The lower jaw of our hand clamp needs a hard steel-to-work surface, fixed for good on a folded C45 nose 13 mm wide. Lengths run from the tip, depths from the working surface.

A plastic cap slides over your part from the tip and must snap in place, yet pull off by hand. Its pocket is 21.3 mm wide and 32.5 mm deep. Two lips hook behind the part at a depth of 6 mm, 18 mm apart. Two springy catches, 20.2 mm apart at their crests, sit 27 to 28 mm from the tip.

The load is 1.96 kN, centred 17 mm from the tip. With the cap off, the surface meets bare steel and weld spatter, and should keep a thin rod from rolling when the rod lies lengthwise. 20,000 a year.

The surface has to stay hard and still join the nose. I use C45, the nose's own steel, welded on with preheat and hardened together with it.

The part is a blanked plate, 34 x 21 mm and 6 mm thick, so the cap's lips close behind it. It overhangs the nose by 4 mm a side. A 2 mm weld takes half of that, and the lips hold the outer 1.5 mm.

From 26 mm back the sides step in, from 21 to 19.5 mm wide over 1.7 mm. The catches spring in behind this step. It slopes, so a firm pull frees them again. The tip's corners are rounded to 3 mm, which helps the cap to start.

For rods, a 90 degree V 2 mm deep is milled lengthwise along the middle. A rod above about 5.6 mm rests on its two edges.

The model, in CadQuery:

```python
"""Jaw face."""

import cadquery as cq

PAD_L = 34
PAD_W, PAD_T, VEE_DEPTH = 21, 6, 2
STEP_AT, STEP_L, HEEL_W = 26, 1.7, 19.5  # the face's sides step in, and the cap's barbs snap in behind
PAD_STEP = [(STEP_AT, PAD_W / 2), (STEP_AT + STEP_L, HEEL_W / 2)]
PAD_SIDE = [(0, PAD_W / 2), *PAD_STEP, (PAD_L, HEEL_W / 2)]
PAD_OUTLINE = [(x, -y) for x, y in PAD_SIDE] + PAD_SIDE[::-1]


def vee():
    """The V-recess for round work along a jaw face."""
    return cq.Workplane("YZ").polygon(4, 2 * VEE_DEPTH).extrude(PAD_L + 8, both=True)


face = (
    cq.Workplane("XY")
    .polyline(PAD_OUTLINE)
    .close()
    .extrude(-PAD_T)
    .edges("|Z and >>X[-3]")  # the inner corners of the steps
    .fillet(4)
    .edges("|Z and (<X or >X)")  # the four end corners
    .fillet(3)
    .cut(vee())
)

result = face
```
